Please design the lid for a sealed optical box, 60 a year. The box is 220 x 320 mm outside with 8 mm corner radii. Its flat rim holds a 2 mm round rubber seal in a groove 1.5 mm deep, with its middle 11 mm in from the edge.

From the box's centre, M4 threads lie at (±105.5, ±140), (0, ±155.5) and (±105.5, ±52). The last four also hold a finned heat sink, 220 x 116 mm and about 1 kg with its fans, which sits centred on the lid with thermal paste. Some 24 W must leave the box that way. The inside is held dry at 38 °C; the outside is cabinet air.

The lid has two jobs: to press the seal evenly and to pass heat to the sink. Both call for a plain flat plate, so it is laser-cut from 6 mm 5052 aluminium, 220 x 320 mm, with its holes drilled in a jig.

Closed down on the rim, it squeezes the 2 mm cord to 1.5 mm, a quarter. The screws are at most 107 mm apart. Between them the plate must not bow off the cord, and at 6 mm it is eight times as stiff as at 3 mm.

Thickness costs little heat: 24 W x 0.006 m / (138 W/m K x 0.0255 m²) is 0.04 K under the sink. The ten holes are 4.5 mm and lie outside the seal, so no screw needs sealing.

CAD program (FreeCAD, mm):

```python
"""Infrared lid."""

import FreeCAD as App
import Part
from FreeCAD import Vector

CLEAR = {2: 2.4, 2.5: 2.9, 3: 3.4, 4: 4.5, 5: 5.5, 6: 6.6}


def grid(dx, dy, x=0, y=0):
    """The corners of a dx by dy pattern about (x, y); two points if either is 0."""
    return [(x + i, y + j) for i in sorted({-dx / 2, dx / 2}) for j in sorted({-dy / 2, dy / 2})]


def level(points, z):
    """Plan points (x, y) at the height z."""
    return [Vector(x, y, z) for x, y in points]


BOX_SIZE = (220, 320, 84)
BOX_LID = 6
LID_SCREWS = grid(211, 280) + grid(0, 311)
SINK_SCREWS = grid(211, 104)
BOX_SCREWS = LID_SCREWS + SINK_SCREWS


def slab(w, d, z0, z1, r, at=(0, 0)):
    """A box w by d about a plan point, its upright edges rounded by r."""
    box = Part.makeBox(w, d, z1 - z0, Vector(at[0] - w / 2, at[1] - d / 2, z0))
    upright = [e for e in box.Edges if e.BoundBox.XLength < 0.001 and e.BoundBox.YLength < 0.001]
    return box.makeFillet(r, upright)


def drill(shape, d, depth, points):
    """Cuts a hole upwards from each point."""
    return shape.cut([Part.makeCylinder(d / 2, depth, point) for point in points])


lid = slab(*BOX_SIZE[:2], 0, BOX_LID, 8)
lid = drill(lid, CLEAR[4], BOX_LID, level(BOX_SCREWS, 0))

result = lid
Part.show(result)
```
